This piece joins the fixed and folding halves of a drone's arm. All positions are from the hinge pin, which is upright, 6 mm thick and 35.5 mm beside the arm's axis.

The fixed half is a socket whose end face lies 19 mm inboard. It has a keyway 10.06 mm wide, its floor 15 mm from the arm's axis, straight from that face to 41 mm inboard; two M3 threads in the floor lie 24 and 35 mm inboard. A locking sleeve of 50.2 mm bore slides over this socket and reaches to 9 mm inboard of the pin. The folding half carries a fork with a gap of 10.4 mm, shimmed 0.2 on each side, and a flat floor 9 mm from the pin, parallel to the arm, from 1 to 10 mm outboard of the pin.

The arm must stop at 140° of fold. In flight the sleeve carries the load; unlocked, the link holds 1.9 kg up to 330 mm out, about 6 N m. Outdoors, washed daily. 1,600 a year.

The link has to lie under the sleeve and then step out to a pin beyond it. Its foot therefore stays within 24 mm of the arm's axis, inside the sleeve's 25.1 mm radius. The neck rises only 8 mm inboard of the pin, 1 mm past the sleeve's end.

It is 10 mm thick, which fits the keyway closely and leaves the shims their place in the fork. With the arm straight, the keyway's flanks hold the 6 N m over 22 mm of length, at roughly 0.4 kN. With the arm folded to a right angle, its weight twists the foot about the fixed half's axis instead, and the two M3 screws hold the foot down against its edge, 5 mm away: 6 N m / 5 mm = 1.2 kN, or 0.6 kN each. An A2-70 screw yields at about 2.26 kN (5.03 mm² at 450 MPa), so they hold; should they slacken, the flanks catch the foot over its 9 mm of depth, at about 1 kN. The screws are countersunk, because the sleeve passes over them.

The stop is built in: a heel with a flat 9 mm from the pin, turned by 140°, lands on the fork's floor over about 7.5 mm. I mill the profile from 7075-T6 flat bar, since the neck is only 8.5 mm wide, and anodise it against spray.

The part in CadQuery (millimetres):

```python
"""Hinge link."""

import cadquery as cq

M3_CLEAR = 3.4
SPLIT_AT = 350
OUTER_THREAD_L = 11
COLLAR_AT = SPLIT_AT + OUTER_THREAD_L
COLLAR_R = 26.5
HINGE_Z, HINGE_SIDE, FOLD = 8, 35.5, 140
HINGE_AT = COLLAR_AT + HINGE_Z
LINK_T, LINK_IN, LINK_OUT, LINK_START, LINK_EYE, LINK_SCREWS = 10, 15, 24, 328, 7, (334, 345)
LINK_NECK, LINK_HEEL = (-8, 0.5), 9.5
PIN_D = 6


def outline(points, thickness):
    """A plate, centred on XY, through corners (x, y) or (x, y, radius)."""
    plate = (
        cq.Workplane("XY")
        .workplane(offset=-thickness / 2)
        .polyline([p[:2] for p in points])
        .close()
        .extrude(thickness)
    )
    for x, y, r in (p for p in points if len(p) == 3):
        plate = plate.edges("|Z").edges(cq.selectors.NearestToPointSelector((x, y, 0))).fillet(r)
    return plate


def link_body():
    """About the pin, x along the arm. The heel meets the floor of the collar's fork when the arm is folded."""
    floor, start = HINGE_SIDE - COLLAR_R, LINK_START - HINGE_AT
    inner, outer = HINGE_SIDE - LINK_IN, HINGE_SIDE - LINK_OUT
    fold = cq.Location((0, 0, 0), (0, 0, 1), -FOLD)
    heel = [(fold * cq.Location((s, floor, 0))).toTuple()[0][:2] for s in (-1.5, LINK_HEEL)]
    back, front = LINK_NECK
    return outline([(start, inner), (start, outer), (back, outer, 2), (back, -LINK_EYE, 5), (*heel[1], 1), (*heel[0], 5),
                    (LINK_EYE, LINK_EYE, 4), (front, LINK_EYE, 2), (front, outer + 0.5, 3), (back, inner, 3)], LINK_T)


result = (
    link_body()
    .faces(">Z")
    .workplane(origin=(0, 0, 0))
    .hole(PIN_D)
    .copyWorkplane(cq.Workplane("XZ", origin=(0, HINGE_SIDE - LINK_OUT, 0)))
    .pushPoints([(u - HINGE_AT, 0) for u in LINK_SCREWS])
    .cskHole(M3_CLEAR, 6.8, 90, depth=LINK_T)
)
```
